Inside a robot's elbow, a 150 W belt motor must hang from the back of a reducer, and its mount is also the motor's only good path for heat. Taking the reducer's axis and rear face as datum, the face has four M3 threads on a 53 mm circle and lies in a 62 mm bore of the housing, whose wall ends 6 mm behind it. The belt runs 19 mm behind, from a 41 mm pulley on the axis to a 32 mm one 55.3 mm below. The motor's plate, 63 mm wide and 4.8 mm thick, has its front 28 mm behind and its top edge 28 mm below the axis; its slots are ±25.5 mm sideways, 38 and 58 mm below. The motor goes in 6 mm high and is then pressed down against 40 N in each belt strand. The parts enter from behind by a 76 × 134 mm window, which a cable clamp's boss narrows to 69 mm at one spot. A 31 × 62 mm opening above the belt, 11 to 42 mm behind the reducer's face, lets screws and tools in from the top; 2,000 a year.

The mount must be short, open in the middle for the belt, and thick where heat flows. I mill it from 6061 flat bar: 63 mm wide, 95.5 mm high and 35 mm deep, so it passes the window.

A round nose, 0.08 mm under the 62 mm bore, centres it in the housing and bears on the reducer, which gives heat two ways out. I estimate 1.5 K/W, still to be tested. A 44 mm bore and a pocket round both pulleys leave room for the belt.

Two solid legs carry the motor plate on four M4 threads. Above them a 10 mm high lug is left standing on each side, with an M4 jack screw through it. The screws press on the plate's top edge and push the motor down, so one person can set the tension and then clamp the plate. Both strands ask about 80 N, or 40 N a screw.

The front and rear cuts and the jack threads take three clampings.

The model, in build123d:

```python
"""Motor bracket 4.

x points forward, away from the motor, and z up, both from the elbow's axis: the reducer's axis lies at z = 40, and its rear face at x = 97.
"""

import math
from collections import namedtuple
from build123d import *

ELBOW_RISE = 40
FOREARM_AXIS = (0, ELBOW_RISE)
LEAD_IN = 0.5
PLAY = 0.04
PITCH = {3: 0.5, 4: 0.7, 5: 0.8, 6: 1, 8: 1.25, 10: 1.5, 12: 1.75, 27: 2}
CLEAR = {3: 3.4, 4: 4.5, 5: 5.5, 6: 6.6, 8: 9, 10: 11, 12: 13.5}
CAP_HEAD = {3: (5.5, 2.5), 4: (7, 3), 5: (8.5, 4), 6: (10, 5), 8: (13, 6), 10: (16, 8), 12: (18, 10)}  # ISO 4762: head, key
WASHER = {4: (4.3, 9, 0.8), 5: (5.3, 10, 1), 8: (8.4, 16, 1.6), 10: (10.5, 20, 2)}  # ISO 7089, 300 HV
Gear = namedtuple("Gear", "od flange body length pilot pilot_h pcd n m out out_t out_pcd out_n out_m spline shaft hollow tip in_pcd in_m")
GEAR_4 = Gear(80, 8, 67, 34, 62, 6, 74, 8, 3, 60, 11, 52, 8, 4, 44, 25, 19, 32, 53, 3)
Belt = namedtuple("Belt", "pitch length width driver driven")
BELT_4 = Belt(3, 216, 9, 30, 40)
GEAR_4_X, BULKHEAD_X = 103, 91


def level(axis, at):
    return {"X": Plane.YZ.offset(at), "Y": Plane.XZ.offset(-at), "Z": Plane.XY.offset(at)}[axis[-1]]


def spot(axis, at, point=(0, 0)):
    return level(axis, at).from_local_coords(tuple(point[:2]))


def sign(way):
    return -1 if way[0] == "-" else 1


def heading(way):
    return Vector(*(sign(way) * (way[-1] == axis) for axis in "XYZ"))


def seat(way, at, point=(0, 0), x=None):
    """The place of a part whose own z points along way."""
    return Plane(spot(way, at, point), x_dir=x or ((0, 1, 0) if way[-1] == "X" else (1, 0, 0)), z_dir=heading(way)).location


def ring(pcd, count, centre=(0, 0), start=0.5):
    turns = [math.tau * (k + start) / count for k in range(count)]
    return [(centre[0] + pcd / 2 * math.cos(t), centre[1] + pcd / 2 * math.sin(t)) for t in turns]


def pairs(*points):
    return [(u, side * v) for u, v in points for side in ((1, -1) if v else (1,))]


def oblong(u0, u1, v0, v1, r):
    return [(u1 - r, v0 + r, r), (u1 - r, v1 - r, r), (u0 + r, v1 - r, r), (u0 + r, v0 + r, r)]


def arcs(circles, inset=0):
    """Start, middle and end of the band's arc on each circle."""
    leave = [math.atan2(b[1] - a[1], b[0] - a[0]) - math.acos((a[2] - b[2]) / math.dist(a[:2], b[:2])) for a, b in zip(circles, circles[1:] + circles[:1])]
    spans = [(leave[k - 1], (leave[k] - leave[k - 1]) % math.tau) for k in range(len(circles))]
    return [[(u + (r - inset) * math.cos(t + f * span), v + (r - inset) * math.sin(t + f * span)) for f in (0, 0.5, 1)] for (u, v, r), (t, span) in zip(circles, spans)]


def outline(circles, inset=0):
    with BuildSketch() as sketch:
        if len(circles) == 1:
            with Locations(circles[0][:2]):
                Circle(circles[0][2] - inset)
        else:
            bends = arcs(circles, inset)
            with BuildLine():
                for bend, following in zip(bends, bends[1:] + bends[:1]):
                    ThreePointArc(*bend)
                    Line(bend[2], following[0])
            make_face()
    return sketch.sketch


def polygon(corners):
    with BuildSketch() as sketch:
        with BuildLine():
            Polyline(*[c[:2] for c in corners], close=True)
        make_face()
        for corner in corners:
            if len(corner) > 2:
                fillet(sketch.vertices().sort_by_distance((*corner[:2], 0))[0], corner[2])
    return sketch.sketch


def pad(axis, shape, start, end, inset=0, mode=Mode.ADD):
    sketch = shape if isinstance(shape, Sketch) else outline(shape, inset)
    extrude(level(axis, start) * sketch, end - start, dir=heading(axis[-1]), mode=mode)


def turned(axis, profile, centre=(0, 0), mode=Mode.ADD):
    place = Plane(seat(axis[-1], 0, centre))
    section = Plane(place.origin, x_dir=place.x_dir, z_dir=-place.y_dir)
    revolve(section * polygon(profile), Axis(place.origin, place.z_dir), mode=mode)


def solid_of(profile, cone=0):
    """Closes a profile on its axis; cone pushes both ends apart there, as draft."""
    return [(0, profile[0][1] - cone), *profile, (0, profile[-1][1] + cone)]


class Pocket(namedtuple("Pocket", "way top floor circles name")):
    def solids(self):
        with BuildPart() as cut:
            pad(self.way, self.circles, self.floor, self.top)
        return [cut.part]


class Bore(namedtuple("Bore", "way top floor d centre cored name fit", defaults=(False,))):
    def solids(self):
        r, lead = self.d / 2, sign(self.way) * LEAD_IN
        mouth = [(r, self.top - lead), (r + LEAD_IN, self.top)] if self.fit else [(r, self.top)]
        with BuildPart() as cut:
            turned(self.way, solid_of([(r, self.floor), *mouth]), self.centre)
        return [cut.part]


class Journal(namedtuple("Journal", "way top floor d centre outer name")):
    def solids(self):
        r, lead = self.d / 2, sign(self.way) * LEAD_IN
        with BuildPart() as cut:
            turned(self.way, [(r, self.floor), (self.outer / 2, self.floor), (self.outer / 2, self.top), (r - LEAD_IN, self.top), (r, self.top - lead)], self.centre)
        return [cut.part]


class Holes(namedtuple("Holes", "way top floor d points kind name")):
    """kind: drill, tap, ream, or flat for a counterbore."""

    @property
    def drill(self):
        return {"tap": round(self.d - PITCH.get(self.d, 0) + 0.01, 1), "ream": round(self.d - 0.2, 1)}.get(self.kind, self.d)

    @property
    def drilled(self):
        return abs(self.top - self.floor) + {"tap": 2 * PITCH.get(self.d, 0), "ream": 1}.get(self.kind, 0)

    def solids(self):
        depth, r = abs(self.top - self.floor), self.drill / 2
        pilot = [(r, -self.drilled), (r, -depth)] if self.drill != self.d else []
        with BuildPart() as cut:
            turned("Z", [(0, -self.drilled - 0.6 * r * (self.kind != "flat")), *pilot, (self.d / 2, -depth), (self.d / 2, 0), (0, 0)])
        return [seat(self.way, self.top, point) * cut.part for point in self.points]


class Fix(namedtuple("Fix", "way seat face m length points")):
    """A set of cap screws: the heads bear at seat, and the thread begins at face."""

    def clear(self, name, floor=None):
        return Holes(self.way, self.seat, (self.face if floor is None else floor) - sign(self.way) * 0.5, CLEAR[self.m], self.points, "drill", name)

    def clear_from_behind(self, name):
        return Holes("+-"[self.way[0] == "+"] + self.way[1], self.face, self.seat + sign(self.way) * 0.5, CLEAR[self.m], self.points, "drill", name)

    def sunk(self, name, top):
        return Holes(self.way, top, self.seat, CAP_HEAD[self.m][0] + 1, self.points, "flat", name)

    def tapped(self, name, floor=None):
        tip = self.seat - sign(self.way) * (self.length + 2 * PITCH[self.m])
        return Holes(self.way, self.face, tip if floor is None else floor - sign(self.way) * 2.5 * PITCH[self.m], self.m, self.points, "tap", name)

    def places(self):
        return [seat(self.way, self.seat, point) for point in self.points]

    def on_washers(self):
        return self._replace(seat=self.seat + sign(self.way) * WASHER[self.m][2])


def machine(cuts):
    add([solid for cut in cuts for solid in cut.solids()], mode=Mode.SUBTRACT)


def pitch_r(belt, teeth):
    return belt.pitch * teeth / math.tau


def centres(belt):
    """The distance between the pulleys that the belt's length gives."""
    straight = belt.length - belt.pitch * (belt.driver + belt.driven) / 2
    return (straight + math.sqrt(straight ** 2 - 8 * pitch_r(belt, belt.driven - belt.driver) ** 2)) / 4


MOTOR_4_AT = (0, ELBOW_RISE - centres(BELT_4))
PLATE_4_T = 4.76
PLATE_4_TOP = 12
LEG_Y = 25.5
JACK_Z = (24, 34)
MOUNT_BACK, MOUNT_FACE, MOUNT_WEB, MOUNT_NOSE, MOUNT_R = 62, 69, (86, BULKHEAD_X - 2), GEAR_4_X - GEAR_4.pilot_h, GEAR_4.pilot / 2 + 0.5
MOTOR_4_X = MOUNT_FACE - PLATE_4_T
MOUNT = [(MOUNT_R - 5, -19, 5), (*FOREARM_AXIS, MOUNT_R), (5 - MOUNT_R, -19, 5)]
MOUNT_FIX = Fix("-X", MOUNT_WEB[0], MOUNT_NOSE, GEAR_4.in_m, 16, ring(GEAR_4.in_pcd, 4, FOREARM_AXIS, 0))
PLATE_4_FIX = Fix("-X", MOTOR_4_X, MOUNT_FACE, 4, 14, [(y, z) for z, y in pairs((2, LEG_Y), (-18, LEG_Y))])
JACK_FIX = Fix("+Z", PLATE_4_TOP + 25, JACK_Z[1], 4, 25, pairs((MOUNT_FACE - PLATE_4_T / 2, LEG_Y + 1)))
MOUNT_CUTS = [
    Journal("+X", MOUNT_NOSE, MOUNT_WEB[1], GEAR_4.pilot - 2 * PLAY, FOREARM_AXIS, 146, "nose"), MOUNT_FIX.clear_from_behind("screw holes"),
    Bore("+X", MOUNT_NOSE, MOUNT_WEB[0] - 1, 44, FOREARM_AXIS, 0, "way for the pulley"),
    Pocket("-X", MOUNT_BACK, MOUNT_FACE, oblong(-42, 42, -34, JACK_Z[0], 10), "plate seat"), Pocket("-X", MOUNT_BACK, MOUNT_WEB[0], oblong(-42, 42, JACK_Z[1], 82, 10), "screw seat"),
    Pocket("-X", MOUNT_BACK, MOUNT_WEB[0], [(*FOREARM_AXIS, 22.5), (*MOTOR_4_AT, 18.5)], "room for the belt"), PLATE_4_FIX.tapped("plate threads"), JACK_FIX.tapped("jack threads", JACK_Z[0])]

with BuildPart() as bracket:
    pad("X", MOUNT, MOUNT_BACK, MOUNT_NOSE)
    machine(MOUNT_CUTS)

result = bracket.part
```
